This part joins a carrier's drive wheel to its axle. Positions are along the axle, from the face that the wheel's rim lies on (0), inboard negative.

- Axle: 21.97 mm, with a 6 mm key, 16 long, standing 2.5 proud. The axle's 40 mm head bears on face 0, and a nut at the far end draws everything together.
- Inboard, the part presses on a bearing's inner ring at -18. The ring is 20 x 28.6 mm.
- A radial lip seal for 32 mm runs on it, its lip at -15.
- A fixed housing, 58 mm across, ends at -10.
- Rim: 6 mm disc, held by eight M6 x 14 countersunk screws on an 80 mm circle. Inside, it leaves 116 mm of diameter.
- Behind the part, four M5 cap screws (heads 8.5 mm) on a 70 mm circle must be fitted with it in place.
- Loads: 60 N m peak, 700 N radial.
- Floors are dusty and damp. 600 a year.

The key decides the material. At 60 N m it presses with 60,000/11 = 5,450 N on 2.5 x 10 mm of straight flank, which is 218 MPa. That is close to the yield of common aluminium alloys, so I take C45 steel.

The flange is 96 mm across and 8 thick. The M6 screws reach 8 mm past the rim's disc, so they fill its threads and don't stick out behind. It also stays 2 mm clear of the housing.

Behind it a neck of 32 mm carries the seal. It is turned in one chucking with the bore, so that the lip runs true. Its last 2 mm taper to 28, which leads the seal on and keeps the end face within the bearing's 28.6 mm inner ring.

Four 10 mm holes in the flange let the M5 screws and their key through. They leave 4.7 mm of steel to the nearest M6 thread. The keyway is broached right through. It leaves only about 2 mm of steel under the seal's lip, and its corners just break out at the tapered end.

CAD program (CadQuery, mm):

```python
"""Hub. z = 0 is the face that the rim lies on; the seal runs on its neck."""

import math
import cadquery as cq

LEAD_IN = 0.5


def polar(radius, count, start=0):
    return [(radius * math.cos(a), radius * math.sin(a)) for a in (math.radians(start + 360 * k / count) for k in range(count))]


WHEEL_PCD = 80
WHEEL_SCREWS = 8
WHEEL_PHASE = 18
WHEEL_HOLES = polar(WHEEL_PCD / 2, WHEEL_SCREWS, WHEEL_PHASE)
SEAL_BORE = 32
FLANGE_D = 96
FLANGE_T = 8
ACCESS_D = 10
SEAL_LAND, HUB_BORE, HUB_NOSE_D = 10, 22, 28
HUB_KEY_W = 6
HUB_KEY_DEEP = 3.5
HUB_L = FLANGE_T + SEAL_LAND
HUB_KEYWAY = HUB_BORE / 2 + HUB_KEY_W - HUB_KEY_DEEP + 0.3
MOTOR_PCD = 70
MOTOR_HOLES = polar(MOTOR_PCD / 2, 4, 45)


def half_section(points):
    """Half the section of a turned piece, as (diameter, z)."""
    return cq.Workplane("XZ").polyline([(d / 2, z) for d, z in points]).close()


c = LEAD_IN
result = (
    half_section([(HUB_BORE + 2 * c, 0), (FLANGE_D - 2 * c, 0), (FLANGE_D, -c), (FLANGE_D, -FLANGE_T),
                  (SEAL_BORE, -FLANGE_T), (SEAL_BORE, (SEAL_BORE - HUB_NOSE_D) / 2 - HUB_L),
                  (HUB_NOSE_D, -HUB_L), (HUB_BORE, -HUB_L), (HUB_BORE, -c)])
    .revolve(360, (0, 0, 0), (0, 1, 0))
    .faces(">Z").workplane(origin=(0, 0, 0))
    .pushPoints(WHEEL_HOLES).hole(6)  # M6
    .pushPoints(MOTOR_HOLES).hole(ACCESS_D)  # for the key that drives the housing's screws
    .moveTo(HUB_KEYWAY / 2, 0).rect(HUB_KEYWAY, HUB_KEY_W).cutThruAll()
)
```
